On top of a mower's height dial, one screw holds the dial to its shaft. This piece hides and shields that screw, and comes off for service.

- Datum: the floor of the shallow recess on the dial's top.
- A scale ring lies in the recess, 40.2 mm inside diameter and 1.6 mm thick.
- The screw's well in the middle is 11.9 mm in diameter at the datum and narrows to 11.7 mm at its floor, 5.3 mm down.
- The screw's head is 6.7 mm in diameter and rises to 2.4 mm below the datum.
- Fitted by hand, and removed for service without harm to the dial.
- It must stay in when the dial is turned, and when the mower is hosed down.
- Sun and rain.
- 20,000 a year.

A hard cap would need snap arms. A soft one can simply be a plug, so I mould it in TPE, in one piece with its cover.

The cover is a disc 40 mm across and 1.6 mm thick. It fills the scale ring with 0.1 mm all round and lies level with it. Under it stands a hollow plug of 11.8 mm with a bead of 12.4 mm about 2 mm down. The well is about 11.8 mm wide there, so the bead is squeezed by some 0.6 mm on the diameter. That holds the cap and closes the well to splashes.

The plug is 3 mm long, which takes it past the top of the screw's head, so it is hollowed to 8.8 mm and the head stands inside. The hollow also lets the bead give way, both when the cap is pulled and when the moulding is stripped from its tool without slides.

A plain disc can't be got hold of for service: it is level with the scale ring, has only 0.1 mm round it and lies flat on the recess. So the cover's rim has a notch 12 mm wide and 5 mm deep, right through the cover, with the underside relieved by 0.8 mm for 3 mm behind the notch, so that a fingernail gets under the soft edge and lifts it. Both open straight up or down, so the tool still needs no slides.

The part in build123d (millimetres):

```python
"""Dial cap. A soft plug with a bead, pulled out to reach the dial's screw."""

import math
from build123d import *

SCALE = (20, 28)
NAIL_NOTCH, NAIL_RELIEF = (12, 5), (3, 0.8)  # width and depth of the notch in the rim; length and height of the relief behind it


def outline(corners, grow=0, z=0):
    """A closed wire through corners (x, y, radius), grown outward by grow."""
    points = [Vector(c[0], c[1], z) for c in corners]
    turn = math.copysign(1, sum(a.cross(b).Z for a, b in zip(points, points[1:] + points[:1])))
    bends = []
    for i, corner in enumerate(corners):
        a, b = (points[i] - points[i - 1]).normalized(), (points[(i + 1) % len(points)] - points[i]).normalized()
        point = points[i] + Vector(a.Y + b.Y, -a.X - b.X) * (turn * grow / (1 + a.dot(b)))
        if len(corner) < 3 or not corner[2]:
            bends.append([point])
            continue
        radius = max(corner[2] + grow * turn * math.copysign(1, a.cross(b).Z), 0.4)
        half = math.acos(a.dot(b)) / 2
        reach = radius * math.tan(half)
        bends.append([point - a * reach, point + (b - a).normalized() * (radius / math.cos(half) - radius), point + b * reach])
    edges = []
    for bend, after in zip(bends, bends[1:] + bends[:1]):
        if len(bend) == 3:
            edges.append(Edge.make_three_point_arc(*bend))
        if (after[0] - bend[-1]).length > 1e-6:
            edges.append(Edge.make_line(bend[-1], after[0]))
    return Wire(edges)


def turned(profile, at=(0, 0)):
    """The profile (r, z[, radius]) revolved about the upright through at."""
    return Pos(at[0], at[1]) * Solid.revolve(Plane.XZ * Face(outline(profile)), 360, Axis.Z)


with BuildPart() as cap:
    add(turned([(0, 1.6), (SCALE[0], 1.6), (SCALE[0], 0), (5.9, 0), (5.9, -1.2), (6.2, -1.8), (6.2, -2.2), (5.5, -3), (4.4, -3), (4.3, 0), (0, 0)]))
    # a fingernail goes down the notch and under the edge behind it
    with Locations((SCALE[0], 0, 0)):
        Box(2 * NAIL_NOTCH[1], NAIL_NOTCH[0], 4, mode=Mode.SUBTRACT)
    with Locations((SCALE[0] - NAIL_NOTCH[1], 0, 0)):
        Box(2 * NAIL_RELIEF[0], NAIL_NOTCH[0], 2 * NAIL_RELIEF[1], mode=Mode.SUBTRACT)

result = cap.part
```
